The lower half of a toy's gearbox, above its swivelling wheel carrier. Heights are from the floor; x and y from the swivel's axis.
- Two posts end at 31.6 mm, at x = −24.1 and 37.5, each for a 2.2 mm screw. Beside each, at y = 5.5, a 2 mm dowel stands 1.4 mm higher.
- The carrier's neck, 6 mm narrowing to 5.8 mm, turns on the axis up to 31.2 mm. A washer's top at 21.6 mm carries the toy's weight.
- A 2 mm drive shaft turns on the axis; its gear starts at 33.1 mm.
- Two fixed 2 × 16 mm pins, from 28.8 mm up, at x = −6.15 and 7.5, carry double gears that start at 33.1 and 37.1 mm: each is a 6.2 mm pinion with a 22.9 mm wheel that begins 4.3 mm higher.
- A motor pinion turns at x = 21.15.
- The lid closes at 44.4 mm, with 2.2 mm screws at (−16.6, 10.6) and (18, −12.4). A cell compartment stands at y = 19.9.

This one piece holds the drive shaft and both gear pins, so the distances between them come from a single mould. Acetal suits it because the steel shaft and the carrier's neck both turn directly in it, without bought bearings.

It is a tray with a 1.4 mm floor and walls of about the same, 52.6 × 27.2 mm, which leaves the larger gears at least 0.5 mm. A bush reaches down to the washer and guides the neck with 0.08 mm of play all round. Above it the floor itself is the drive shaft's upper bearing, with a 2.15 mm bore.

The pins are pressed into 1.98 mm seats in bosses below the floor. A raised boss on the second pin lifts its gear to the right height.

Two flanges lie on the posts. One dowel gets a round hole and the other a slot, so that small errors in the posts' distance do not jam it.

The part in build123d (millimetres):

```python
"""Gearbox case. The tray for the gears, with the bush for the carrier's neck and the drive shaft's upper bearing"""

import math
from build123d import *

DRAFT, RIB_DRAFT = 1, 0.6
CORNER_R = 0.7
PILOT = 1.76
CLEAR = 2.4
BOSS = 4.4
CARRIER_TOP = 20
NECK_D = 6
NECK_PLAY = 0.08
SHAFT = 2
RUNNING = 2.15
MODULE = 0.5
SHIFT = 0.3
PINION_TEETH = 10
WHEEL_TEETH = 44
OUTPUT_TEETH = 14
STEP_W = 4.3
SLOW_X = -MODULE * ((PINION_TEETH + OUTPUT_TEETH) / 2 + SHIFT)
STAGE = MODULE * ((PINION_TEETH + WHEEL_TEETH) / 2 + SHIFT)
FAST_X = SLOW_X + STAGE
CASE, CASE_WALL, CASE_Z, LID_Z, WASHER_T = (-19.6, 33, -13.6, 13.6), 1.4, 31.6, 44.4, 1.6
CASE_SCREWS, LID_SCREWS = [(-24.1, 0), (37.5, 0)], [(-16.6, 10.6), (18, -12.4)]
DOWEL, DOWEL_Y, DOWEL_PLAY = 2, 5.5, 0.1
PIN_Z = CASE_Z - 2.8
PIN_SEAT = 1.98
SLOW_Z = CASE_Z + CASE_WALL + 0.1
FAST_Z = SLOW_Z + STEP_W - 0.3


def tan(degrees):
    return math.tan(math.radians(degrees))


def box(x0, x1, y0, y1, r=0):
    return [(x0, y0, r), (x1, y0, r), (x1, y1, r), (x0, y1, r)]


def outline(points, inset=0):
    """A closed wire round the corners (x, y, radius), moved in by inset."""
    spots = [Vector(x, y) for x, y, _ in points]
    hand = math.copysign(1, sum(a.cross(b).Z for a, b in zip(spots, spots[1:] + spots[:1])))
    corners = []
    for k, spot in enumerate(spots):
        come, go = (spot - spots[k - 1]).normalized(), (spots[(k + 1) % len(spots)] - spot).normalized()
        turn = math.atan2(come.cross(go).Z, come.dot(go))
        if abs(turn) > 1e-6:
            inward = Vector(0, 0, hand).cross(come + go) / (1 + come.dot(go))
            radius = points[k][2] and max(points[k][2] - inset * hand * math.copysign(1, turn), 0.3)
            corners.append((spot + inward * inset, come, go, abs(turn), radius * math.tan(abs(turn) / 2)))
    ends = []
    for k, (spot, come, go, turn, reach) in enumerate(corners):
        for other in (corners[k - 1], corners[(k + 1) % len(corners)]):
            reach = reach and min(reach, 0.96 * (other[0] - spot).length * corners[k][4] / (corners[k][4] + other[4]))
        ends.append((spot - come * reach, spot + go * reach, come, reach))
    edges = []
    for (start, end, come, reach), following in zip(ends, ends[1:] + ends[:1]):
        edges += [Edge.make_tangent_arc(start, come, end)] if reach else []
        edges.append(Edge.make_line(end, following[0]))
    return Wire(edges)


def tapered(points, plane, start, end, draft=DRAFT, inset=0):
    """A prism on the outline that has its size at start and narrows toward end."""
    return Solid.make_loft([plane.offset(start) * outline(points, inset), plane.offset(end) * outline(points, inset + abs(end - start) * tan(draft))], ruled=True)


def turned(profile, plane=Plane.XY):
    """A solid of revolution about the plane's normal, from (radius, height) corners."""
    face = Face(Wire.make_polygon([(r, 0, h) for r, h in profile]))
    return Solid.revolve(face, 360, Axis.Z).transform_shape(plane.reverse_transform)


def cone(plane, diameter, start, end, draft=RIB_DRAFT):
    """A boss or core pin that has its diameter at start and narrows toward end."""
    return turned([(0, start), (diameter / 2, start), (diameter / 2 - abs(end - start) * tan(draft), end), (0, end)], plane)


def rounded(solid, axis, end, radius):
    """The solid with the rim of its first (0) or last (-1) face along the axis rounded."""
    return solid.fillet(radius, solid.faces().sort_by(axis)[end].edges())


def level(x=0, y=0):
    return Plane((x, y, 0))


def pilot(plane, mouth, depth):
    """A cored hole for a thread-forming screw, with its lead-in; a negative depth runs against the plane's normal."""
    way = math.copysign(1, depth)
    tip = PILOT / 2 - abs(depth) * tan(0.5)
    return turned([(0, mouth - way * 0.2), (PILOT / 2 + 0.4, mouth - way * 0.2), (PILOT / 2, mouth + way * 0.3), (tip, mouth + depth), (0, mouth + depth)], plane)


def neck_radius(z):
    return NECK_D / 2 - (z - CARRIER_TOP) * tan(RIB_DRAFT)


floor, foot = CASE_Z + CASE_WALL, CARRIER_TOP + WASHER_T
with BuildPart() as case:
    add(tapered(box(*CASE, 5), Plane.XY, CASE_Z, LID_Z, RIB_DRAFT))
    add(rounded(tapered(box(*CASE, 5), Plane.XY, floor, LID_Z + 1, -RIB_DRAFT, CASE_WALL + 0.1), Axis.Z, 0, CORNER_R), mode=Mode.SUBTRACT)
    with BuildSketch(Plane.XY.offset(CASE_Z)):
        with Locations(*[(x - math.copysign(1.5, x), y) for x, y in CASE_SCREWS]):
            RectangleRounded(9.6, 16, 2)
        with Locations(*CASE_SCREWS):
            Circle(CLEAR / 2, mode=Mode.SUBTRACT)
        # A hole and a slot for the dowels beside the posts
        with Locations((CASE_SCREWS[0][0], DOWEL_Y)):
            Circle((DOWEL + DOWEL_PLAY) / 2, mode=Mode.SUBTRACT)
        with Locations((CASE_SCREWS[1][0], DOWEL_Y)):
            SlotOverall(DOWEL + 0.6, DOWEL + DOWEL_PLAY, mode=Mode.SUBTRACT)
    extrude(amount=CASE_WALL)
    add([cone(level(x, y), BOSS + 0.3, CASE_Z, LID_Z) for x, y in LID_SCREWS])
    add([cone(level(), NECK_D + 3.2, CASE_Z, foot, DRAFT), *(cone(level(x), BOSS, CASE_Z, PIN_Z - 1.1, DRAFT) for x in (SLOW_X, FAST_X))])
    add(cone(level(FAST_X), 4, floor, FAST_Z - 0.1))
    bush = [(NECK_D / 2 + 0.4, foot), *((neck_radius(z) + NECK_PLAY, z) for z in (foot + 0.35, CASE_Z)), (RUNNING / 2 + 0.25, CASE_Z), (RUNNING / 2, CASE_Z + 0.3), (RUNNING / 2, floor)]
    add(turned([(0, foot), *bush, (0, floor)]), mode=Mode.SUBTRACT)
    for x, mouth in ((SLOW_X, floor), (FAST_X, FAST_Z - 0.1)):
        seat = [(0, PIN_Z), (PIN_SEAT / 2, PIN_Z), (PIN_SEAT / 2, floor - 0.25), (SHAFT / 2 + 0.05, floor), (SHAFT / 2 + 0.1, mouth + 0.05), (0, mouth + 0.05)]
        add(turned(seat, level(x)), mode=Mode.SUBTRACT)
    add([pilot(level(x, y), LID_Z, -10) for x, y in LID_SCREWS], mode=Mode.SUBTRACT)

result = case.part
```
